Inside a sliding carriage, two ball bushes share one bore and must stay at its ends. Something has to keep them from wandering toward each other.
- Bore: 21 mm, straight through, 78 mm long, closed by flat covers at both ends.
- Bushes: 21 mm outside, 30 mm long, one against each cover.
- A hardened 12 mm rod runs through both bushes and must not be touched by anything else.
- Only the bushes' own friction and inertia push on the part, a few newtons.
- It has to slide in by hand at assembly.
- Two carriage bores per machine, 20 machines a year: 40 pieces.

What is left between the bushes is 78 - 2 x 30 = 18 mm, so a plain ring just short of that does the job without a groove or clip in the bore. It is turned from 6061 bar, drilled and parted off in one chucking.

A ring of the full 18 mm has no play. If the carriage is then milled 0.1 mm short, the covers no longer lie flat, and their screws squeeze the bushes and the ring. So the ring is 17.8 ± 0.1 mm long: at its longest, 17.9 mm, it still fits the 17.9 mm that such a carriage leaves. A few tenths of play do the bushes no harm.

The outside is 20.8 mm, 0.1 mm clear all round, so it drops into the 21 mm bore without scraping the seat the second bush still has to enter. The 16 mm hole stays 2 mm away from the rod on every side. That leaves a 2.4 mm wall, which bears on the bushes' outer part and is far stronger than a few newtons need. It stays uncoated, since it sits closed in and nothing rubs on it.

CAD program (FreeCAD, mm):

```python
"""Bush spacer."""

import FreeCAD as App
import Part
from FreeCAD import Vector

CARRIAGE_L = 78
BUSH_D = 21
BUSH_L = 30
SPACER_PLAY = 0.2  # end play, so that the covers lie flat; the length is held to 0.1 either way
SPACER_L, SPACER_BORE = CARRIAGE_L - 2 * BUSH_L - SPACER_PLAY, 16


def rod(d, z0, z1):
    return Part.makeCylinder(d / 2, z1 - z0, Vector(0, 0, z0))


def make_bush_spacer():
    spacer = rod(BUSH_D - 0.2, 0, SPACER_L)
    return spacer.cut(rod(SPACER_BORE, 0, SPACER_L))


result = make_bush_spacer()
Part.show(result)
```
